The hand lever of a toggle clamp, pressed down to shut it. 6,000 a year. Datum: its front pivot with the clamp shut; distances are backwards and down.

1. At the datum a rivet joins it to an arm 5.1 mm thick. A second rivet, 20.5 mm back and 12.4 mm down, joins it to links of the same total thickness. Seen from the hand end, the rivets are 6.25 mm thick at the left and 5.25 mm at the right.
2. Shut, it must rest on two fixed ears, 5.8 mm apart and 2.5 mm thick. They are rounds of 6 mm radius about a point 32.5 mm back and 18.5 mm down.
3. It turns 140 degrees on the arm, which points forwards when shut and folds back over it.
4. The front pivot carries up to 3 kN.
5. A hand presses with up to 200 N about 70 mm back. The hand end will get a soft cover.

The front must straddle arm and links while the back must suit a hand, so I press one 2.5 mm blank into a channel that flares into a paddle. It opens downwards without undercut. S355 in its cold-forming grade takes the forming, and zinc plating protects it.

The cheeks stand 5.8 mm apart, in line with the ears, and a hollow of 7 mm radius in their lower edge lands on them. That is the shut stop, with no extra part.

The channel's top begins only 26.5 mm behind the front pivot. Ahead of it the cheeks stand free, so the arm can fold in between them as the lever opens.

The paddle is 19.5 mm wide with a round end, and a crown stiffens its root where the hand's force bends it. Holes are pierced after forming, so that the cheeks line up: 6.4 mm at the left, 5.4 mm at the right.

CAD program (FreeCAD, mm):

```python
"""Lever, shut. x runs backwards and z up; the front pivot, the brief's datum, is at x = -15, z = 39.5."""

from math import asin, atan2, copysign, cos, hypot, sin, sqrt, tau

import FreeCAD as App
import Part
from FreeCAD import Vector

SHEET = 2.5
GAP = 5.8  # between the ears, and between the lever's cheeks
CHANNEL_W = GAP + 2 * SHEET
NOSE_PIN = (-15, 39.5)
LINK_PIN = (17.5, 21)
KNEE_PIN = (5.5, 27.1)  # 0.65 past the line from NOSE_PIN to LINK_PIN, so the load keeps the clamp shut
EYE_R = 6
PIN_HOLE = 6.4
TAIL_HOLE = 5.4
LEVER_ROWS = [(-22, 56, CHANNEL_W, 4.5), (16, 38.5, CHANNEL_W, 4.5), (24, 34.5, 13, 6), (32, 30.5, 18, 7.5),
              (43, 26.5, 22, 7.5), (54, 25, 34, 10), (82, 25, 34, 10)]  # the crown stiffens the paddle's root
FORK, FORK_R, WAIST, WAIST_R = (10, 38.5), 1.5, (-7.5, 25.2), 7
FORK_END = FORK[0] + FORK_R  # where the cheeks join
PADDLE_START, PADDLE_END, PADDLE_W, PADDLE_Z = 39, 78, 19.5, 22  # inside the grip
TRIM_PLAY = 0.1  # allowance on the trimmed rim
GRIP_END = 80


def belt(*wheels):
    """The outline of a belt that runs anticlockwise round circles (x, y, r); r < 0 is a hollow, 0 a corner."""
    following = wheels[1:] + wheels[:1]
    runs = []
    for (x0, y0, r0), (x1, y1, r1) in zip(wheels, following):
        way = atan2(y1 - y0, x1 - x0) - asin((r1 - r0) / hypot(x1 - x0, y1 - y0))
        out = Vector(sin(way), -cos(way), 0)
        runs.append((Vector(x0, y0, 0) + out * r0, Vector(x1, y1, 0) + out * r1, way))
    edges = []
    for (start, end, way), (after, _, next_way), (x, y, r) in zip(runs, runs[1:] + runs[:1], following):
        edges.append(Part.LineSegment(start, end).toShape())
        if r != 0:
            mid_way = way + ((next_way - way) % copysign(tau, r)) / 2
            middle = Vector(x + r * sin(mid_way), y - r * cos(mid_way), 0)
            edges.append(Part.Arc(end, middle, after).toShape())
    return Part.Face(Part.Wire(edges))


def lever_form(wall):
    """All that lies under the lever's outer skin, or with wall under its inner one."""
    sections = []
    for k, (x, ridge, width, shoulder) in enumerate(LEVER_ROWS):
        before, after = LEVER_ROWS[max(k - 1, 0)], LEVER_ROWS[min(k + 1, len(LEVER_ROWS) - 1)]
        top = ridge - wall * hypot(1, (after[1] - before[1]) / (after[0] - before[0]))
        half, r = width / 2 - wall, shoulder - wall
        inset = r * (1 - sqrt(0.5))  # from the sharp corner to the middle of the arc, along y and z
        foot_l, foot_r = Vector(x, -half, 0), Vector(x, half, 0)
        side_l, side_r = Vector(x, -half, top - r), Vector(x, half, top - r)
        top_l, top_r = Vector(x, r - half, top), Vector(x, half - r, top)
        section = [
            Part.LineSegment(foot_l, foot_r),
            Part.LineSegment(foot_r, side_r),
            Part.Arc(side_r, Vector(x, half - inset, top - inset), top_r),
            Part.LineSegment(top_r, top_l),
            Part.Arc(top_l, Vector(x, inset - half, top - inset), side_l),
            Part.LineSegment(side_l, foot_l),
        ]
        sections.append(Part.Wire([curve.toShape() for curve in section]))
    channel, flare, paddle = (
        Part.makeLoft(part, True) for part in (sections[:2], sections[1:-1], sections[-2:])
    )
    return channel.fuse(flare).fuse(paddle)


sky = LEVER_ROWS[0][1]
stop = (LINK_PIN[0], LINK_PIN[1] + EYE_R + TRIM_PLAY - WAIST_R)  # this hollow lands on the rear ear, past centre
stop = (LINK_PIN[0], LINK_PIN[1] + EYE_R + TRIM_PLAY - WAIST_R)
side = belt((*NOSE_PIN, EYE_R), (*WAIST, -WAIST_R), (*KNEE_PIN, EYE_R), (*stop, -WAIST_R),
            (PADDLE_START, PADDLE_Z, 0), (GRIP_END, PADDLE_Z, 0), (GRIP_END, sky, 0),
            (FORK_END, sky, 0), (*FORK, -FORK_R))
side = side.rotated(Vector(0, 0, 0), Vector(1, 0, 0), 90).translated(Vector(0, PADDLE_W, 0))
plan = belt((PADDLE_W / 2 - PADDLE_END, 0, PADDLE_W / 2), (PADDLE_END - PADDLE_W / 2, 0, PADDLE_W / 2))

lever = (
    lever_form(0)
    .cut(lever_form(SHEET))
    .common(side.extrude(Vector(0, -2 * PADDLE_W, 0)))
    .common(plan.extrude(Vector(0, 0, sky)))
)
for hole, way in ((PIN_HOLE, -1), (TAIL_HOLE, 1)):
    for x, z in (NOSE_PIN, KNEE_PIN):
        lever = lever.cut(Part.makeCylinder(hole / 2, CHANNEL_W, Vector(x, 0, z), Vector(0, way, 0)))

result = lever
Part.show(result)
```
